This is the floor and both side walls of the crop bin on a walk-behind harvester. Tubers are thrown in from the front, over the top wheel of an elevator, and people lift them out by hand over the sides. The bin holds 70 kg at about 450 kg/m³.

x runs rearward from the sprocket shaft, z up from the floor. The bin stands on a flat deck at z 331.5, which ends at x 803; M5 threads lie below it at x 100, 320 and 783, y ±100. Posts in front reach back to x 80. Behind, two upright plates start at x 868 and end at z 576. Separate front and rear walls close the bin, the rear one at x 850. The machine must pass an 850 mm gap, and a motor already reaches 406 to one side. Salt, juice, rain, hosing. We build 50 a year.

70 kg at 450 kg/m³ needs 0.156 m³. A trough 600 mm wide inside, 378 high and 765 long to the rear wall holds about 0.163 m³.

I make floor and sides from one 1.2 mm sheet of 304, which stands juice and rain without paint. Salt pits it where it stays, so the bin is hosed out after work, and at the season's end it comes off its six screws to rinse the joint with the deck. The lower corners are rolled to a 170 mm inside radius. They stiffen the thin sheet, leave no corner for soil, and let tubers roll to the middle. The end walls are TIG welded in, and the whole is passivated.

The top edges turn outward by 25 mm and then down, to 35 mm below the rim. That stiffens the long sides and gives hands a rounded edge instead of a cut one. Overall width is 650 mm. The rims run on to x 875, past the rear wall, at a height where the plates behind have ended.

Six 5.5 mm holes take the bin's own screws, which pass through the deck. Two 16 mm drains lie at x 830, behind the deck, so water falls clear.

The part in OpenSCAD (millimetres):

```openscad
// Hopper trough. Its origin is the middle of its front lower edge, at x 85 and z 331.5 of the machine.

$fn = 96;
eps = 0.01;

SIDES = [-1, 1];  // near, far
CLEAR_5 = 5.5;  // ISO 273
FRAME_Z = 330;
CROSS_X = [100, 320, 783];
DECK_T = 1.5;
HOPPER_SCREW_Y = 100;
HOPPER_X = 85;
HOPPER_L = 790;
HOPPER_W = 650;
HOPPER_TOP = 710;
HOPPER_T = 1.2;
HOPPER_R = 170;
RIM_W = 25;
RIM_H = 35;
HOPPER_DRAIN_X = 830;  // behind the deck
HOPPER_DRAIN_D = 16;
HOPPER_Z = FRAME_Z + DECK_T;
HOPPER_H = HOPPER_TOP - HOPPER_Z;
HOPPER_SIDE = HOPPER_W / 2 - RIM_W;
HOPPER_BODY = HOPPER_L - RIM_W;
BEND_R = HOPPER_T;  // inside radius of the rim's bends

// A quarter turn from angle a, counterclockwise (way 1) or clockwise (way -1).
function arc(centre, r, a, way) =
    [for (i = [0:90]) centre + r * [cos(a + way * i), sin(a + way * i)]];

function reverse(points) = [for (i = [len(points) - 1:-1:0]) points[i]];

// One skin of the sheet, from the floor to the rim's lower edge; left is its distance from the outside of the trough.
function half(left) =
    let (bend = HOPPER_T + BEND_R, rim_z = HOPPER_H - bend)
    concat(
        arc([HOPPER_SIDE - HOPPER_R, HOPPER_T + HOPPER_R], HOPPER_R + HOPPER_T - left, -90, 1),
        arc([HOPPER_SIDE + bend, rim_z], BEND_R + left, 180, -1),
        arc([HOPPER_W / 2 - bend, rim_z], BEND_R + left, 90, -1),
        [[HOPPER_W / 2 - HOPPER_T + left, HOPPER_H - RIM_H]]
    );

function skin(left) =
    concat([for (p = reverse(half(left))) [-p.x, p.y]], half(left));

// Section of the bent sheet.
module folded() {
    polygon(concat(skin(0), reverse(skin(HOPPER_T))));
}

// Holes in the floor.
module holes(d, spots) {
    for (spot = spots)
        translate([spot.x, spot.y, -eps])
            cylinder(d = d, h = HOPPER_T + 2 * eps);
}

module hopper_trough() {
    ear = HOPPER_SIDE + 3 * HOPPER_T;  // the rim runs on to the rear corners
    difference() {
        rotate([90, 0, 90])
            linear_extrude(HOPPER_L)
                folded();
        translate([HOPPER_BODY, -ear, -eps])
            cube([RIM_W + eps, 2 * ear, HOPPER_H + 2 * eps]);
        holes(CLEAR_5, [for (x = CROSS_X, s = SIDES) [x - HOPPER_X, s * HOPPER_SCREW_Y]]);
        holes(HOPPER_DRAIN_D, [for (s = SIDES) [HOPPER_DRAIN_X - HOPPER_X, s * HOPPER_SCREW_Y]]);
    }
}

hopper_trough();
```
